Ten leads in a bundle 21 mm square roll round the waist of a welding robot, in a ring-shaped trough. This part is the outer wall of their lane, and keeps them from the end stop that sweeps past outside. From the waist axis and the trough's floor: the inner wall has a radius of 103 mm; ribs and a pier outside end at radius 131 and stand 66 high; the stop sweeps radii 133 to 163 from 68 mm up; the turning casting above passes at 97 mm. The leads rise through a floor slot 76 by 32 mm, centred at radius 133 and 90°, and curve into the lane. Six radial 6.6 mm holes come through ribs and pier, 56 mm up, at 38, 142, 213, 243, 297 and 327°. The trough is greased. Yearly need: 400.

Only 30 mm lies between the inner wall and the sweeping stop, so the wall must be thin and smooth. I laser-cut a strip of 4 mm S235, roll it to an open ring of 262 mm outside diameter, and zinc plate it. That leaves a lane of 24 mm for the 21 mm bundle, and 2 mm to the stop. The ring lies against the ribs and the pier, which back it when the leads push outward. Its height of 94 mm stays 3 mm under the turning casting. It is left open over 76°, centred on the floor slot, so that the leads can swing in without crossing an edge. Six M6 threads in the strip take screws from outside; no nut or head then stands in the lane to chafe the leads. Left sharp, the strip's cut edges and the threads' mouths would chafe the moving leads. Before plating, the edges on the lane's side are therefore rounded to 1 mm, and the threads countersunk from inside to 7 mm diameter, which leaves 3.5 mm of thread.

The model, in build123d:

```python
"""Cable guide. z runs up the waist axis from the foot of the robot's base; the trough's floor is at z = 117."""

import math
from typing import NamedTuple
from build123d import *

PITCH = {3: 0.5, 4: 0.7, 5: 0.8, 6: 1.0, 8: 1.25, 10: 1.5, 12: 1.75, 16: 2.0}


def above(z): return Plane((0, 0, z), (1, 0, 0), (0, 0, 1))


def polar(r, angle): return r * math.cos(math.radians(angle)), r * math.sin(math.radians(angle))


def radial(r, angle, z): return Plane((*polar(r, angle), z), (0, 0, 1), (*polar(1, angle), 0))


class Holes(NamedTuple):
    """Like holes in one face, whose normal points out of the metal."""
    face: Plane
    at: list
    d: float
    depth: float
    kind: str = "through"  # through, reamed, slot, tapped (blind) or tapped through
    sink: tuple = None     # counterbore: diameter, depth; with no depth, a countersink
    pitch: float = None    # of a fine thread

    def places(self, lift=0):
        return [Location(self.face) * Pos(x, y, lift) for x, y in self.at]


TROUGH_Z = 117
GUIDE_D, GUIDE_T, GUIDE_TOP, GUIDE_ENDS = 262, 4, 211, (128, 412)  # it is open over the cable slot
GUIDE_ANGLES = (142, 213, 243, 297, 327, 398)
STOP_Z = 173
GUIDE_EDGE, TAP_SINK = 1, 7  # on the lane's side, where the leads rub: radius of the edges, diameter of the threads' countersinks
# Seen from the lane. The countersinks start 1 off the hollow wall, so that they cut it cleanly all round
GUIDE_TAPS = [Holes(radial(GUIDE_T + 1 - GUIDE_D / 2, a + 180, STOP_Z), [(0, 0)], 6, GUIDE_T + 1, "tapped through", (TAP_SINK + 2, None)) for a in GUIDE_ANGLES]


def turned(outside, inside=(), on=Plane.XY):
    """The half section of a round piece about the normal of a plane; a bore that stops short is blind."""
    first, last = outside[0][1], outside[-1][1]
    inside = list(inside) or [(0, first), (0, last)]
    back = [*([(0, last), (0, inside[-1][1])] if inside[-1][1] < last else []), *inside[::-1], *([(0, inside[0][1]), (0, first)] if inside[0][1] > first else [])]
    with BuildSketch(Plane(on.origin, on.x_dir, -on.y_dir)) as section:
        Polygon(*[(d / 2, z) for d, z in (*outside, *back)], align=None)
    return section.sketch


def sector(on, inner, outer, start, end):
    """A part of a ring, between two diameters and two angles."""
    with BuildSketch(on) as sketch:
        with BuildLine():
            arcs = [CenterArc((0, 0), d / 2, start, end - start) for d in (inner, outer)]
            for t in (0, 1):
                Line(arcs[0] @ t, arcs[1] @ t)
        make_face()
    return sketch.sketch


def pad(sketch, on, length, taper=0, mode=Mode.ADD):
    """Extrudes a sketch along the normal of its plane."""
    face = sketch.face()
    extrude(face if face.normal_at().dot(on.z_dir) * length > 0 else -face, abs(length), taper=taper, mode=mode)


def drill(*groups, bought=False):
    """Cuts groups of holes. A blind thread has three pitches of core hole under it."""
    tools = []
    for h in groups:
        shape = [(h.d, -h.depth - (h.kind != "tapped" and not bought) * 1.5)]
        if h.kind == "tapped" and not bought:
            shape = [(h.d - PITCH[h.d], -h.depth - 3 * PITCH[h.d]), (h.d - PITCH[h.d], -h.depth), *shape]
        if h.sink:
            d, deep = h.sink
            shape += [(h.d, -deep), (d, -deep)] if deep else [(h.d, (h.d - d) / 2), (d, 0)]
        shape.append((shape[-1][0], 0 if bought else 1))
        tool = Solid.revolve(turned(shape).face(), 360, Axis.Z)
        tools += [place * tool for place in h.places()]
    if tools:
        add(tools, mode=Mode.SUBTRACT)


with BuildPart() as guide:
    pad(sector(above(TROUGH_Z), GUIDE_D - 2 * GUIDE_T, GUIDE_D, *GUIDE_ENDS), above(0), GUIDE_TOP - TROUGH_Z)
    fillet(guide.faces().filter_by(GeomType.CYLINDER).sort_by(SortBy.AREA)[0].edges(), GUIDE_EDGE)  # round the lane's side
    drill(*GUIDE_TAPS)

result = guide.part
```
